A pivot pin in a robot's running gear must not creep out sideways, yet must come out in service with ordinary tools. Design the piece that holds it.

The pin is 16 mm in diameter and sticks out through a flat steel lug. Directly outside the lug's face it has a groove 3.2 wide, 12 in diameter at the bottom. The lug is 44 wide, centred on the pin, and rises 32 above the pin's axis. It has two M5 threads, 24 apart, 20 above the axis. You reach all this through a window in the outer wall that spans 23 either side of the axis, from 13 below it to 35 above.

The pin's bushes carry 890 N, so friction can push it endways with at most about 180 N. It is splashed by floor cleaning. Four per robot make 240 a year.

A flat plate whose edge drops into the groove is enough, held by the lug's two threads. With the screws out, the plate lifts clear and the pin is free.

The groove is 3.2 wide, so I take 3 mm sheet. S235 is laser cut and then zinc plated against the wet. The lower edge is drawn 6.2 above the axis, 0.2 clear of the groove's bottom. The screw holes leave 0.25 of play each way, so the plate can still come to rest on the pin; that does no harm, as the pin needn't turn. The edge overlaps the pin's shoulder by a segment of about 12 mm². At 180 N that is 15 MPa. With the play taken upward about 10 mm² remain, at 18 MPa, which is still little for S235.

The plate is 42 × 22, which passes the 46 mm window with 2 each side and leaves 9 from each screw's centre to the side edge. The 5.5 holes are plain clearance. Corners are rounded to 2 for the fitter's fingers.

The part in FreeCAD (millimetres):

```python
"""Keeper plate."""

import FreeCAD as App
import Part
from FreeCAD import Vector

SIDES = (1, -1)
CLEAR = {3: 3.4, 4: 4.5, 5: 5.5, 6: 6.6, 8: 9, 10: 11}  # clearance holes, ISO 273
PIN_GROOVE_D = 12
KEEPER_T = 3
KEEPER_RISE = 20
KEEPER_SPAN = 24

# its lower edge lies in the pin's groove
width = KEEPER_SPAN + 18
keeper = Part.makeBox(KEEPER_T, width, 22, Vector(0, -width / 2, PIN_GROOVE_D / 2 + 0.2))
corners = [e for e in keeper.Edges if e.BoundBox.XLength > KEEPER_T / 2]
keeper = keeper.makeFillet(2, corners)

for s in SIDES:
    hole = Part.makeCylinder(
        CLEAR[5] / 2,
        KEEPER_T + 2,
        Vector(-1, s * KEEPER_SPAN / 2, KEEPER_RISE),
        Vector(1, 0, 0),
    )
    keeper = keeper.cut(hole)

result = keeper
Part.show(result)
```
